Patients turn this crank by hand, or are turned by it, on a motorised trainer; one sits on each side, 400 a year.

Distances are from the machine's middle plane, along the crank axis. The shaft end is 15 across, with a 5 mm key 18 long and an M6 thread in its end face at 87.5. The crank must be clamped against a bearing's inner ring, 24 across, whose face is at 63. Round it a fixed hub, 48 across with a 28 opening, ends at 66, and the plastic cover lies at 65. Keep 10 or more between the crank's arm and both, for fingers.

The grip turns on a 12 mm pin without a thread, which must stay locked when the drive reverses. It can be set at a radius of 70 or 110. The load is 170 N at the grip's middle, 165 from the middle plane. The end screw's head may not stand out of the crank's outer face.

I mill the crank from C45 flat bar; its arm is 22 wide, 16 thick and 144 long. Its inner face lies at 76, which leaves 11 to the cover. A plain face would leave 10 to the hub, which two coats of about 0.08 and the shaft's end float of 0.2 bring to about 9.6, and that misses the need by 0.4. So I mill the inner face 1 deeper round the boss, out to 30 from the axis: this leaves 11 to the hub, and about 10.6 after coats and float. A cut of 0.5 would leave only about 0.1 for tolerances. Only a boss, 26 across and flattened to the bar's width, reaches in the last 13 to the bearing, and its 24 mm nose touches the inner ring alone.

A 19 mm recess, 4 deep, takes a flush cap under the end screw. A screw hole in the short end lets a screw bear on the key and take out its play.

With the crank level, 170 N × 0.11 m = 18.7 N·m. Through the bore and recess, where the cut round the boss doesn't reach, the arm's own thickness gives about 24 MPa. The grip's middle also lies 81 outside the arm's, which adds 170 N × 0.081 m = 13.8 N·m. With the crank level, this twists the full bar with about 11 MPa, and with about 12 where the cut leaves it 15 thick; with the crank upright, it bends the arm the thin way, with about 75 MPa through the bore and recess if the boss is left out. C45 yields at 300 MPa or more, so strength is ample; the 16 mm is there to hold the grip pin over a good length.

An M5 thread leads from the edge into each 12 mm hole, for the screw that locks the pin. The inner edges of the long end are bevelled by 2, of which the cut round the boss leaves 1, since they sweep past the cover where fingers may be. The black powder coat is masked at the fits.

CAD program (CadQuery, mm):

```python
"""Arm crank. The shaft's axis is z, which points outward; z = 0 is the arm's inner face, 76 from the machine's middle plane."""

import cadquery as cq

column_w = 70
gap = column_w / 2  # from the middle plane to the plate that carries each hub
main_bearing_w = 12
hub_lip = 3
head_x = 65
finger_gap, crank_bevel, bevel_from = 11, 2, 18
arm_radii = (70, 110)
arm_crank_x = head_x + finger_gap
arm_crank_t = 16
arm_crank_w = 22
crank_tail, crank_nose, crank_r = 20, 14, 6
seat_d, seat_recess = 15, 4
boss_d = 26
boss_nose = (24, 1)
recess_d = 19
relief_r, relief_t = 30, 1  # the cut in the arm's inner face that clears the hub: its reach from the axis, and its depth
grip_pivot_d = 12
grip_lock = 5
keyway_w, keyway_depth = 5, 2.3

arm_hub_l = head_x + 1 - gap
bearing_x = gap + arm_hub_l - hub_lip - main_bearing_w
boss_length = arm_crank_x - bearing_x - main_bearing_w


def boss(d, length):
    """A round boss, with flats where the bar is narrower."""
    section = cq.Sketch().circle(d / 2).rect(2 * d, arm_crank_w, mode="i")
    return cq.Workplane("XY").placeSketch(section).extrude(-length)


# A keyed bar along -x, with a boss whose nose touches only the inner ring. A screw in its short end bears on the key.
t, low = arm_crank_t, -boss_length
end_x = -arm_radii[-1] - crank_nose
crank = (
    cq.Workplane("XY")
    .center((end_x + crank_tail) / 2, 0)
    .rect(crank_tail - end_x, arm_crank_w)
    .extrude(t)
    .edges("|Z")
    .fillet(crank_r)
    .faces(">Z")
    .edges()
    .chamfer(0.5)
    .union(boss(boss_d, boss_length - boss_nose[1]))
    .union(boss(boss_nose[0], boss_length))
    .cut(cq.Workplane("XY", origin=(0, 0, low)).circle(seat_d / 2).extrude(t - low))
)
crank = crank.faces("<Z").edges(cq.selectors.RadiusNthSelector(0)).chamfer(0.3)
crank = crank.cut(
    cq.Workplane("XY", origin=(0, 0, low)).box(
        seat_d / 2 + keyway_depth, keyway_w, t - low, centered=(False, True, False)
    )
)
crank = crank.cut(cq.Workplane("YZ", origin=(0, 0, t / 2)).circle(3).extrude(crank_tail))

# the bevel of the inner edges, which runs out before the boss
# its path goes round the arm crank's long end, 1 beside its edge
x, y, r, deep = end_x - 1, arm_crank_w / 2 + 1, crank_r + 1, crank_bevel + 1
bevel_path = (
    cq.Workplane("XY")
    .moveTo(-bevel_from, y)
    .lineTo(x + r, y)
    .tangentArcPoint((x, y - r), relative=False)
    .lineTo(x, -y + r)
    .tangentArcPoint((x + r, -y), relative=False)
    .lineTo(-bevel_from, -y)
)
bevel = (
    cq.Workplane("YZ", origin=(-bevel_from, y, 0))
    .polyline([(-deep, 0), (deep, 0), (0, deep)])
    .close()
    .sweep(bevel_path)
)
crank = crank.cut(bevel)
for side in (y, -y):
    crank = crank.cut(cq.Workplane(obj=cq.Solid.makeCone(deep, 0, deep, pnt=cq.Vector(-bevel_from, side, 0))))

crank = crank.cut(cq.Workplane("XY", origin=(0, 0, t - seat_recess)).circle(recess_d / 2).extrude(seat_recess))
# round the boss, the inner face is cut back to keep fingers' room over the hub
crank = crank.cut(cq.Workplane("XY").circle(relief_r).circle(boss_d / 2).extrude(relief_t))
crank = (
    crank.faces(">Z")
    .workplane(origin=(0, 0, t))
    .pushPoints([(-r, 0) for r in arm_radii])
    .cskHole(grip_pivot_d, grip_pivot_d + 1, 90)
)
# a screw beside each hole locks the pin
crank = crank.cut(
    cq.Workplane("XZ", origin=(0, 0, t / 2))
    .pushPoints([(-r, 0) for r in arm_radii])
    .circle(grip_lock / 2)
    .extrude(arm_crank_w)
)

result = crank
```
